- Sits on a crank handle's pin, between the crank's eye and the spinning grip, and is clamped there.
- Eye: a faced, painted iron boss 12 mm across, with an M6 thread through it.
- Pin: M6 where it passes the collar, then a shoulder 7.94 mm across that presses on the collar's outer face. The last 2 mm before the shoulder are turned down to 4.7 mm, because a thread can't be cut right up to it.
- Grip: 11 mm across, bore 8 mm. Its end rubs on the collar.
- The grip should start at least 4 mm from the eye, to keep fingers off the arm.
- Load: 100 N on the middle of the 40 mm grip, in any direction.
- Quantity: 200 a year.

This is a drilled slice of free-cutting steel bar, nickel-plated. It gives the pin's shoulder and the grip's end a bright, square face to bear on, in place of painted iron.

At 4.5 mm long it meets the finger clearance and swallows the pin's 2 mm undercut. The full thread therefore reaches all the way through the eye, and the shoulder still pulls up tight.

The bore is 6.1 mm: it passes over the M6 thread and leaves the 7.94 mm shoulder a ring 0.9 mm wide to press on. A larger bore would soon leave the shoulder nothing to clamp.

The outside is 10.5 mm. That is wider than the grip's 8 mm bore, so the grip can't ride over it, and slightly narrower than both grip and eye, so no edge stands out under the hand. Both ends are chamfered by 0.4 mm.

CAD program (CadQuery, mm):

```python
"""Grip collar."""

import cadquery as cq

EDGE = 0.4
COLLAR_D = 10.5
COLLAR_L = 4.5
COLLAR_BORE = 6.1


result = (
    cq.Workplane("XY")
    .circle(COLLAR_D / 2)
    .extrude(COLLAR_L)
    .faces("<Z or >Z")
    .edges()
    .chamfer(EDGE)
    .faces(">Z")
    .workplane()
    .hole(COLLAR_BORE)
)
```
